I need the upper shell of a pool robot's dry motor block: IP68, 3 m deep, chlorinated water. Axes: w along the pump shaft from the joint with the flat-flanged cover; x and v across. In mm:
- Pump motor, 63 x 84: face at w 88.5, 26 mm spigot, screws at x, v ±27. It sheds 29 W through two 116 x 64 pads against inner walls at v ±39.5.
- Two drive motors: shafts along x at v −8.6, w 39.3; faces at x ±118, with 16 mm spigots 5 long; foot screws at x ±104, v −33 and 16, w 62.
- Shaft seals 8 x 22 x 7: the drives' at x ±124, the pump's above its motor. Propeller from w 122.
- Cable socket M16: x −79, v 21.
- Chassis walls at x ±144, slotted 29 wide for the drive shafts; screws at v/w 5/68 and −26/22.
- Duct screws: x ±56, v ±15, w 88.

40,000 a year.

The wall has two duties that pull apart: thick against pressure, thin to pass heat. At 3.5 mm, 0.03 MPa on the long side, which spans 98.5 mm where it runs up into the tower, gives at most 0.5 x 0.03 x (98.5/3.5)² = 11.9 MPa. Through 148 cm² of pad, with about 0.3 W/mK, the same wall costs 0.8 K/W, or 23 K at 29 W. Glass-filled PP suits both and shrugs off chlorine.

The shell is a box of 246 x 86 mm up to w 77, with a smaller tower to w 102 for the pump motor, so it holds little needless air. Outer corners are rounded by one wall more than inner ones.

Noses 29 mm across hold the drive seals and reach out through the chassis slots. The flange has a groove 3.8 mm wide and 2.3 mm deep, which squeezes a 3 mm cord by 23 %, and twelve screw holes, 54 mm apart along the sides. Motors hang on bosses inside. The mould parts at the flange; two slides form the ends with their seal bores.

The model, in CadQuery:

```python
"""Motor housing."""

import math
import cadquery as cq

WHEEL_R, WHEELBASE = 105, 270
MODULE = 2
RING_TEETH = 85
PINION_TEETH = 17
GEAR_TEETH = 33
SHAFT_Z = 82  # height of the transmission shafts
MOTOR_ANGLE = 46  # bearing of the drive motor from the rear transmission shaft
PUMP_TILT, BLOCK_AT = 52, (0, 80, 87)  # pump axis from upright toward the rear, middle of the block's flange


def polar(r, angle, at=(0, 0)):
    return (at[0] + r * math.cos(math.radians(angle)), at[1] + r * math.sin(math.radians(angle)))


def tan(angle):
    return math.tan(math.radians(angle))


RING_CENTRES = MODULE * (RING_TEETH - PINION_TEETH) / 2
SHAFT_Y = WHEELBASE / 2 - math.sqrt(RING_CENTRES**2 - (WHEEL_R - SHAFT_Z) ** 2)
REAR_SHAFT = (SHAFT_Y, SHAFT_Z)
MOTOR_AXIS = polar(MODULE * (GEAR_TEETH + PINION_TEETH) / 2, MOTOR_ANGLE, REAR_SHAFT)
BLOCK = cq.Location(BLOCK_AT, (1, 0, 0), -PUMP_TILT)  # the motor block's frame: its z is the pump axis
_, MOTOR_V, MOTOR_W = (BLOCK.inverse * cq.Location((0, *MOTOR_AXIS))).toTuple()[0]
DRAFT = 0.75
SIDES = (-1, 1)
SCREW_PILOT, SCREW_CLEAR, SCREW_BOSS = 3.3, 4.5, 8.4  # pilot and boss for 4.2 mm thread-forming screws; the clearance holes in the flange take M4 screws with nuts
FIT = 0.1
FLOOR_Z = 30
CHASSIS_X = 147
BOX, BOX_WALL, SHOULDER_W, TOWER, TOWER_W = (123, 43), 3.5, 77, (41, 40), 102
BOX_COVE = BOX_WALL / 2  # inside corners; the outside ones have one wall more
FLANGE = (134.5, 54.5)
FLANGE_T = 4.5
GROOVE = (3.8, 2.3)
FLANGE_SCREWS = [(x, side * 49.5) for x in (-108, -54, 0, 54, 108) for side in SIDES] + [(side * 129.5, 0) for side in SIDES]
BLOCK_SCREWS = [(5, 68), (-26, 22)]  # v, w of the screws in the chassis walls: above the side covers and clear of the gears
NOSE_D, SEAL, SEAL_X = 29, (8, 22, 7), 124  # shaft seals 8 x 22 x 7
GEARBOX = (40, 26)
GEARBOX_X = 118
FOOT_V = 24.5
FOOT_T = 3
FOOT_X, FOOT_W = GEARBOX_X - 14, MOTOR_W + GEARBOX[0] / 2 + FOOT_T
PUMP_FACE = 88.5
PUMP_EARS = 27
PUMP_PILOT = 26
GUIDE_SCREWS = [(a * 56, b * 15) for a in SIDES for b in SIDES]
GUIDE_W = 88
SOCKET_AT = (-79, 21)


def turned(*profile):
    """A solid of revolution about z through points r, z."""
    return cq.Workplane("XZ").polyline(profile).close().revolve(360, (0, 0), (0, 1))


def post(d, z0, z1, draft=DRAFT, at=(0, 0)):
    """A round post, d across at z0, that narrows toward z1 (or widens, if the draft is negative)."""
    return turned((0, z0), (d / 2, z0), (d / 2 - abs(z1 - z0) * tan(draft), z1), (0, z1)).translate((*at, 0))


def pilot(d, mouth, floor, at=(0, 0)):
    """The cored hole of a thread-forming screw, d across halfway down."""
    return post(d + abs(floor - mouth) * tan(0.6), mouth, floor, 0.6, at)


def domed(block, radius):
    """The block with the edges of its top rounded."""
    return block.faces(">Z").edges().fillet(radius)


def coved(part, low, high):
    """The part with the edges that lie between these two corners filleted."""
    return part.edges(cq.selectors.BoxSelector(low, high, boundingbox=True)).fillet(BOX_COVE)


def on_axis(side, axis, part):
    """The part on a cross axis y, z: its z points outward on that side."""
    plane = cq.Plane((0, *axis), (0, 1, 0), (side, 0, 0))
    return cq.Workplane(obj=part.val().moved(cq.Location(plane)))


def block_point(x, v, w):
    return (BLOCK * cq.Location((x, v, w))).toTuple()[0]


def wall_x(z):
    """Inner face of the chassis' side wall."""
    return CHASSIS_X - 4 + (z - FLOOR_Z) * tan(0.6)


def box(half, z0, z1, r, more=0.0, draft=DRAFT):
    """A block with corner radius r, of these sizes at z0, that narrows toward z1."""
    a, b, r = half[0] + more, half[1] + more, r + more
    less = (z1 - z0) * tan(draft)
    bottom = cq.Sketch().rect(2 * a, 2 * b).vertices().fillet(r)
    top = cq.Sketch().rect(2 * (a - less), 2 * (b - less)).vertices().fillet(r - less)
    return (
        cq.Workplane("XY", origin=(0, 0, z0))
        .placeSketch(bottom, top.moved(cq.Location((0, 0, z1 - z0))))
        .loft(ruled=True)
    )


def housing_room():
    lower = domed(box(BOX, 0, SHOULDER_W - BOX_WALL, 12, -BOX_WALL), BOX_COVE)
    upper = domed(box(TOWER, SHOULDER_W - 7, TOWER_W - BOX_WALL, 14, -BOX_WALL), BOX_COVE)
    return lower.union(upper)


PUMP_SCREWS = [(a * PUMP_EARS, b * PUMP_EARS) for a in SIDES for b in SIDES]
FOOT_SCREWS = [(side * FOOT_X, MOTOR_V + way * FOOT_V) for side in SIDES for way in SIDES]

shoulder, roof, (_, seal_d, seal_w) = SHOULDER_W - BOX_WALL, TOWER_W - BOX_WALL, SEAL
top = TOWER_W + 1 + seal_w

# box on its flange, tower and upper nose
housing = domed(box(BOX, 0, SHOULDER_W, 12), BOX_COVE + BOX_WALL)
housing = housing.union(box(FLANGE, 0, FLANGE_T, 18))
housing = coved(housing, (-BOX[0] - 1, -BOX[1] - 1, FLANGE_T - 1), (BOX[0] + 1, BOX[1] + 1, FLANGE_T + 1))
housing = housing.union(domed(box(TOWER, SHOULDER_W - 7, TOWER_W, 14), BOX_COVE + BOX_WALL))
housing = coved(housing, (-TOWER[0] - 1, -TOWER[1] - 1, SHOULDER_W - 3), (TOWER[0] + 1, TOWER[1] + 1, SHOULDER_W + 1))
housing = housing.union(post(NOSE_D, TOWER_W, top))
housing = coved(housing, (-NOSE_D, -NOSE_D, TOWER_W - 1), (NOSE_D, NOSE_D, TOWER_W + 1))

# side noses
for side in SIDES:
    housing = housing.union(on_axis(side, (MOTOR_V, MOTOR_W), post(NOSE_D - 0.1, CHASSIS_X, BOX[0] - 2, -0.6)))
    housing = coved(
        housing,
        (side * (BOX[0] - 2), MOTOR_V - 16, MOTOR_W - 16),
        (side * (BOX[0] + 1), MOTOR_V + 16, MOTOR_W + 16),
    )

# outside screw bosses
for side in SIDES:
    for at in BLOCK_SCREWS:
        end = wall_x(block_point(0, *at)[2] - SCREW_BOSS / 2)
        boss = post(SCREW_BOSS, end, BOX[0] - 2, -DRAFT).cut(pilot(SCREW_PILOT, end, BOX[0] + 1))
        housing = housing.union(on_axis(side, at, boss))
for at in GUIDE_SCREWS:
    housing = housing.union(post(SCREW_BOSS, GUIDE_W, SHOULDER_W - 1, -DRAFT, at))

housing = housing.cut(housing_room())

# inside screw bosses and the pump's pilot ring
for at in PUMP_SCREWS:
    housing = housing.union(post(SCREW_BOSS, PUMP_FACE, roof + 1, -DRAFT, at))
for at in FOOT_SCREWS:
    housing = housing.union(post(SCREW_BOSS, FOOT_W, shoulder + 1, -DRAFT, at))
housing = housing.union(post(PUMP_PILOT + 5, roof - 6, roof + 1, -DRAFT).cut(post(PUMP_PILOT + FIT, roof - 6, roof, 0)))
for w, depth, spots in ((PUMP_FACE, 11, PUMP_SCREWS), (FOOT_W, 11, FOOT_SCREWS), (GUIDE_W, -11, GUIDE_SCREWS)):
    for at in spots:
        housing = housing.cut(pilot(SCREW_PILOT, w, w + depth, at))

# shaft holes and seal seats
housing = housing.cut(
    turned(
        (0, roof),
        (5, roof),
        (5, TOWER_W + 0.6),
        (seal_d / 2, TOWER_W + 0.6),
        (seal_d / 2, top - 0.6),
        (seal_d / 2 + 0.3, top),
        (0, top),
    )
)
seat = turned(
    (0, 117),
    (8.05, 117),
    (8.05, SEAL_X),
    (seal_d / 2, SEAL_X),
    (seal_d / 2, SEAL_X + seal_w + 0.3),
    (seal_d / 2 + 0.3, SEAL_X + seal_w + 1.3),
    (seal_d / 2 + 0.6, CHASSIS_X),
    (0, CHASSIS_X),
)
for side in SIDES:
    housing = housing.cut(on_axis(side, (MOTOR_V, MOTOR_W), seat))

# groove and screw holes of the flange
groove = box(BOX, 0, GROOVE[1], 12, GROOVE[0] / 2 + 0.3, 0).cut(box(BOX, 0, GROOVE[1], 12, 0.3 - GROOVE[0] / 2, 0))
housing = housing.cut(groove)
housing = housing.cut(cq.Workplane("XY").pushPoints(FLANGE_SCREWS).circle(SCREW_CLEAR / 2).extrude(FLANGE_T))
housing = housing.cut(post(16.2, shoulder, SHOULDER_W, 0, SOCKET_AT))  # for an M16 panel socket

result = housing
```
